This sheet is repeated to build one tooth, with its piece of yoke, of a twelve-tooth servo motor stator 50 mm long, each tooth being wound with 81 turns of 0.53 wire over a 0.2 liner before the twelve are closed into a ring. From the motor's axis, the rotor turns at 54.8 diameter, the frame grips the ring in an 81.91 bore and wants 0.15 of interference, and an insulator at each end of the stack has a 1.5 mm peg at radius 37.3. The field alternates at up to 250 Hz, peak torque puts about 27 N sideways on each tooth, and six million sheets are needed a year.

Six million a year means a progressive die, and 250 Hz means thin electrical steel: M400-50A at 0.5 mm, a hundred sheets to the stack. A half-sheared tab, 5 x 2.6 and 0.25 high, presses into the next sheet, so packs leave the die already held and square.

The tooth is 7.2 wide. Its 12 mm shoe leaves a slot mouth of 2.6, which winding in the open allows. The yoke's inner edge is straight, so that the coil lies square against it. That costs iron: the yoke is 4.4 deep behind the tooth but 3.1 at the joints, where it works harder than the tooth.

A round tongue of 0.7 radius enters a 0.72 groove in the next segment. The side edges stand some 0.008 proud of the true 15 degree line, so the closed ring measures 82.06 and the frame gets its 0.15. A 1.7 hole takes the peg.

The part in CadQuery (millimetres):

```python
"""Stator lamination."""

import math
import cadquery as cq

TEETH, STATOR_D, STATOR_BORE = 12, 82, 56
RING_GROWTH = 0.06  # the part of the ring's 0.15 interference in the frame that comes from the segments being stamped wider than their pitch
SHEET = 0.5
LOCK_L, LOCK_W, LOCK_H, LOCK_FIT = 5, 2.6, 0.25, 0.02  # half-sheared tabs, which the die presses into the next sheet's pits: they locate, clock and hold it
TOOTH_W, YOKE_X, SHOE_X, SHOE_W, SHOE_SLOPE, SLOT_R = 7.2, 36.6, 29.6, 12, 25, 0.5
TONGUE_AT, TONGUE_R, TONGUE_PLAY, TOOTH_LOCKS = 39.4, 0.7, 0.02, [(32.8, 0, 0)]
PEG_X = 37.3
PEG_HOLE = 1.7
UP = (True, True, False)


def tan(degrees):
    return math.tan(math.radians(degrees))


def polar(radius, degrees):
    return radius * math.cos(math.radians(degrees)), radius * math.sin(math.radians(degrees))


def lamination_blank():
    half, flank = 180 / TEETH, TOOTH_W / 2
    shoe_end = SHOE_X - (SHOE_W / 2 - flank) * tan(SHOE_SLOPE)
    wider = math.pi * RING_GROWTH / (2 * TEETH) / math.cos(math.radians(half))
    side = [*((x, x * tan(half) + wider) for x in (STATOR_D / 2 + 2, YOKE_X)), (YOKE_X, flank), (SHOE_X, flank), (shoe_end, SHOE_W / 2), (STATOR_BORE / 2 - 2, SHOE_W / 2)]
    ring = cq.Workplane("XY").circle(STATOR_D / 2).circle(STATOR_BORE / 2).extrude(SHEET)
    tongue = cq.Workplane("XY").pushPoints([polar(TONGUE_AT, half)]).circle(TONGUE_R).extrude(SHEET)
    groove = cq.Workplane("XY").pushPoints([polar(TONGUE_AT, -half)]).circle(TONGUE_R + TONGUE_PLAY).extrude(SHEET)
    return (
        cq.Workplane("XY")
        .polyline(side + [(x, -y) for x, y in reversed(side)])
        .close()
        .extrude(SHEET)
        .edges("|Z")
        .filter(lambda e: abs(abs(e.Center().y) - flank) < 0.01)
        .fillet(SLOT_R)
        .intersect(ring)
        .union(tongue)
        .cut(groove)
    )


def interlocked(sheet, places):
    """A sheet with a tab above and a pit below at each (x, y, angle). The last sheet of a pack is pierced there instead; all are drawn alike"""
    for x, y, angle in places:
        place = cq.Workplane("XY").transformed(offset=(x, y, 0), rotate=(0, 0, angle))
        pit = place.box(LOCK_L, LOCK_W, LOCK_H, centered=UP)
        tab = place.box(LOCK_L + LOCK_FIT, LOCK_W + LOCK_FIT, LOCK_H, centered=UP).translate((0, 0, SHEET))
        sheet = sheet.cut(pit).union(tab)
    return sheet


peg_hole = cq.Workplane("XY").center(PEG_X, 0).circle(PEG_HOLE / 2).extrude(SHEET)
lamination = interlocked(lamination_blank(), TOOTH_LOCKS).cut(peg_hole)

result = lamination
```
